Each side of a tensile tester's cabinet is closed by a removable panel, which also lets cooling air through to the electrics.

Datum: the lower front corner of the frame's side face, 480 mm long and 410 mm high.

- The frame has M4 threads 70, 240 and 410 mm from the front, in rows 19 and 377 mm up. Its face is flat around them.
- The panel must stay within the side face; a console overhangs it from 410 mm up.
- Moving belts run above a guard sheet 365 mm up. Openings must stay below that.
- A 60 mm fan with a 56 mm mouth sits low in the rear wall, 80 mm up. The air should cross the switchgear, which lies between 120 and 350 mm up.
- No opening may admit a finger (12 mm).
- People brush against the panel and grip its edges when it is off.
- The switchgear runs on 230 V, so the panel needs an earth wire to the frame. The wire ends at an M5 weld stud on the panel's inner face, 240 mm from the front and 130 mm up.
- 300 a year, for left and right.

I choose a flat sheet of 1.21 mm DC01, laser cut and powder coated. The frame backs it along top and bottom, so it needs no folds.

It measures 464 x 400 mm, set in by 8 mm at front and rear and by 5 mm at top and bottom, so that no edge stands out beyond the frame. Six 4.5 mm holes match the threads. The earth stud, which the model leaves out, is welded on before coating, and its collar is masked so that the wire's lug meets bare metal.

The fan sits low, so the air slots go high and the air has to cross the switchgear. There are 18 of them in six rows, from 260 to 330 mm up, all under the belt guard. Each is 70 x 5 mm, too narrow for a finger. Together they open 18 x 3.45 = 62 cm², against 25 cm² for the fan's mouth, so one panel alone doesn't throttle it.

On the outer face, the outline and the slots' rims have a 0.3 mm break for the hands. The outline's inner edge has the same 0.3 mm break: fingers close round it when the panel is off, and with only the outer face broken they would meet it sharp from the laser. Holes and slots are symmetrical from front to rear, so one panel fits either side.

The model, in FreeCAD:

```python
"""Side panel, drawn on the cabinet's right side: x points outward, y to the rear, z up from the floor.

The datum, the lower front corner of the frame's side face, lies at (370, -240, 70).
"""

import FreeCAD as App
import Part
from FreeCAD import Vector

PANEL = 1.21
EDGE_BREAK = 0.3  # on sheets too large to tumble, where a hand meets them
CLEAR = {3: 3.4, 4: 4.5, 5: 5.5, 6: 6.6, 8: 9, 10: 11, 12: 13.5}
RIGHT = Vector(1, 0, 0)
CAB_X, CAB_FRONT, CAB_BOTTOM, CAB_TOP = 370, -210, 70, 480
CAB_REAR = 270
PANEL_LOW = 89
PANEL_HIGH = 447


def drill(places, d, depth):
    return [Part.makeCylinder(d / 2, depth, place - RIGHT * depth, RIGHT) for place in places]


def slot(places, length, width, depth):
    r = width / 2
    a = length / 2 - r
    outline = Part.Wire([
        Part.LineSegment(Vector(0, -a, -r), Vector(0, a, -r)).toShape(),
        Part.Arc(Vector(0, a, -r), Vector(0, a + r, 0), Vector(0, a, r)).toShape(),
        Part.LineSegment(Vector(0, a, r), Vector(0, -a, r)).toShape(),
        Part.Arc(Vector(0, -a, r), Vector(0, -a - r, 0), Vector(0, -a, -r)).toShape(),
    ])
    cutter = Part.Face(outline).extrude(RIGHT * -depth)
    return [cutter.translated(place) for place in places]


def break_edges(sheet, face):
    """Chamfers the outline and cut-outs of a sheet's face; its round holes lie under screw heads."""
    return sheet.makeChamfer(EDGE_BREAK, [edge for edge in face.Edges if len(edge.Vertexes) == 2])


SIDE_HOLES = [Vector(CAB_X + PANEL, y, z) for z in (PANEL_LOW, PANEL_HIGH) for y in (-170, 0, 170)]

width = CAB_REAR - CAB_FRONT - 16
height = CAB_TOP - CAB_BOTTOM - 10
part = Part.makeBox(PANEL, width, height, Vector(CAB_X, -width / 2, (CAB_BOTTOM + CAB_TOP - height) / 2))
part = part.makeFillet(3, [edge for edge in part.Edges if edge.BoundBox.XLength > PANEL / 2])

louvres = [Vector(CAB_X + PANEL, y, z) for y in (-90, 0, 90) for z in range(330, 401, 14)]
part = part.cut(drill(SIDE_HOLES, CLEAR[4], PANEL) + slot(louvres, 70, 5, PANEL))
part = break_edges(part, max(part.Faces, key=lambda face: face.CenterOfMass.x))
inner = min(part.Faces, key=lambda face: face.CenterOfMass.x)
part = part.makeChamfer(EDGE_BREAK, inner.OuterWire.Edges)  # fingers close round it when the panel is off

result = part
Part.show(result)
```
